A robot's wrist head is screwed to the output of its reducer, but the screws have clearance. Something must put the two on one axis.
- Head: an aluminium wall 9 mm thick with a 14 mm H7 bore through it.
- Reducer: the output face lies against the wall; its own bore is 14 mm H7 and 16 mm deep, in line with the first.
- The part goes in from the head's gear room, before the reducer is offered up. Gears turn 5 mm from the wall on that side.
- It stays in the head when the reducer is taken off.
- Friction under the screws carries the torque, so the part only locates.
- Grease in the gear room should not pass through the bore.
- 400 a year.

Two bores of the same size need two fits: tight in the head, sliding in the reducer. I turn the pin from C45 with both on one piece, cut in one chucking.

The first 7.5 mm is 14.03 mm across and presses into the aluminium. It then tapers over 1 mm to 13.97 mm, so the press fit ends before the wall does and can't jam in the reducer. The thin end stands about 7.5 mm out of the wall, enough to guide the reducer on, and has a 1 mm chamfer.

A collar 18 mm across and 2 mm thick stops the pin at the right depth and keeps it from being pushed through. It leaves 3 mm to the gears. The pin is solid, so it also plugs the bore against grease.

CAD program (build123d, mm):

```python
"""Centring pin."""

import math
from collections import namedtuple
from build123d import *

STOCK = 2.5  # machining stock on the castings
LEAD = 0.5  # lead-in chamfer
PLAY = 0.03  # comes off every pilot and shaft that slides into its seat
DRILL_POINT = 140
HEAD_FLOOR = -21
CENTRING_COLLAR, CENTRING_REACH, CENTRING_GRIP = (18, 2), 8, 0.03  # the pin that centres the head in the bore of reducer 5
Reducer = namedtuple("Reducer", "flange_d flange pcd count screw body_d body out_d out out_pcd out_count out_screw bore")
REDUCER = {
    1: Reducer(250, (0, 22), 233, 14, 10, 208, (-14, 34), 184, (-14, 41), 144, 9, 12, 64),  # hollow cycloidal
    2: Reducer(204, (0, 22), 186, 16, 8, 168, (-20, 34), 152, (-20, 39), 116, 12, 10, 24),  # cycloidal
    3: Reducer(160, (0, 18), 146, 16, 6, 130, (-15, 35), 118, (-15, 40), 84, 9, 10, 24),  # cycloidal
    4: Reducer(147, (0, 11), 132, 12, 5, 115, (-32.5, 22), 97, (2, 25), 72, 12, 5, 45),  # hollow strain wave
    5: Reducer(93, (-8, 0), 82, 8, 4, 72, (-9, 25), 56, (12, 28), 44, 8, 4, 14),  # strain wave
    6: Reducer(79, (0, 10), 71, 8, 4, 62, (-3, 34), 46, (20, 37), 30, 6, 4, 18),  # strain wave
}
REDUCER_5_SEAT = -58
HERE = Location()
Recess = namedtuple("Recess", "places w h corner height lead", defaults=(2 * STOCK, 0))
Rebate = namedtuple("Rebate", "places w h corner height width")


def drilled_size(holes):
    """The drill's diameter and the depth of its point."""
    d = {"tapped": round(holes.d - holes.pitch, 1), "reamed": holes.d - 0.2}.get(holes.kind, holes.d)
    run_out = {"tapped": 2 * holes.pitch, "reamed": 1}.get(holes.kind, 0)
    return d, holes.depth + run_out + d / 2 / math.tan(math.radians(DRILL_POINT / 2))


def outline(points, plane=Plane.XZ):
    """A closed outline through points; a third number rounds that corner."""
    with BuildSketch(plane, mode=Mode.PRIVATE) as sketch:
        with BuildLine():
            Polyline(*[p[:2] for p in points], close=True)
        make_face()
        for x, y, radius in [p for p in points if len(p) == 3]:
            fillet(sketch.vertices().sort_by_distance((x, y, 0))[0], radius)
    return sketch.sketch


def chamfered(points):
    """The corners of a turned section; a third number chamfers that corner."""
    corners = []
    for before, p, after in zip(points[-1:] + points, points, points[1:] + points[:1]):
        for q in (before, after)[: len(p) - 1]:
            share = p[2] / math.dist(p[:2], q[:2]) if len(p) == 3 else 0
            corners.append((p[0] + (q[0] - p[0]) * share, p[1] + (q[1] - p[1]) * share))
    return corners


def revolved(points, frame=HERE, mode=Mode.ADD):
    """Revolves the section (r, z) about the frame's z axis."""
    revolve(outline(points).moved(frame), Axis(frame), mode=mode)


def round_bar(d, z0, z1, frame=HERE, mode=Mode.ADD):
    with Locations(frame * Pos(0, 0, (z0 + z1) / 2)):
        Cylinder(d / 2, abs(z1 - z0), mode=mode)


def rounded_block(frame, w, h, corner, height, edge=0, draft=0, mode=Mode.ADD):
    """A block that stands on the frame, with round corners and a rounded top edge."""
    with BuildPart(mode=Mode.PRIVATE) as block:
        with BuildSketch():
            if corner == w / 2:
                Circle(corner)
            elif corner == h / 2:
                SlotOverall(w, h)
            else:
                RectangleRounded(w, h, corner)
        extrude(amount=height, taper=draft)
        if edge:
            fillet(block.edges().group_by(Axis.Z)[-1], edge)
    add(block.part.moved(frame), mode=mode)


def cutter(feature):
    """The metal that one machined feature takes away."""
    with BuildPart(mode=Mode.PRIVATE) as cut:
        if isinstance(feature, Rebate):
            w, h, corner, height, width = feature[1:]
            rounded_block(HERE, w + 2 * width, h + 2 * width, corner + width, height + STOCK)
            rounded_block(HERE, w, h, corner, height + STOCK, mode=Mode.SUBTRACT)
        elif isinstance(feature, Recess) and feature.w > 2 * feature.corner:
            rounded_block(HERE, *feature[1:5])
        elif isinstance(feature, Recess):
            r, top, lead = feature.corner, feature.height, feature.lead
            revolved([(0, 0), (r, 0), *([(r, top - lead)] if lead else []), (r + lead, top), (0, top)])
        elif feature.kind == "flat":
            round_bar(feature.d, -feature.depth, 1)
        elif feature.kind == "sunk":
            revolved([(0, 1), (feature.d / 2 + 1, 1), (0, -feature.d / 2)])
        else:
            (d, tip), r = drilled_size(feature), feature.d / 2
            pilot = [(d / 2, -feature.depth), (d / 2, d / 2 / math.tan(math.radians(DRILL_POINT / 2)) - tip)] if d < feature.d else []
            revolved([(0, 1), (r, 1), (r, -feature.depth), *pilot, (0, -tip)])
    return cut.part


def machine(features):
    """Cuts the listed features into the part that is being built, one after the other."""
    for feature in features.values():
        tool = cutter(feature)
        with Locations(*feature.places):
            add(tool, mode=Mode.SUBTRACT)


OUTPUT_5_Y = REDUCER_5_SEAT + REDUCER[5].out[1]


def pilot_r(d, play=PLAY):
    return (d - play) / 2


CENTRING_SEAT = HEAD_FLOOR - OUTPUT_5_Y - LEAD
CENTRING_R, CENTRING_END = (REDUCER[5].bore + CENTRING_GRIP) / 2, CENTRING_SEAT + CENTRING_REACH
CENTRING_SECTION = [(0, -CENTRING_COLLAR[1]), (CENTRING_COLLAR[0] / 2, -CENTRING_COLLAR[1], LEAD), (CENTRING_COLLAR[0] / 2, 0), (CENTRING_R, 0), (CENTRING_R, CENTRING_SEAT - 1),
                    (pilot_r(REDUCER[5].bore), CENTRING_SEAT), (pilot_r(REDUCER[5].bore), CENTRING_END, 1), (0, CENTRING_END)]
section = CENTRING_SECTION
features = None

with BuildPart() as piece:
    revolved(chamfered(section))
    machine(features or {})

result = piece.part
```
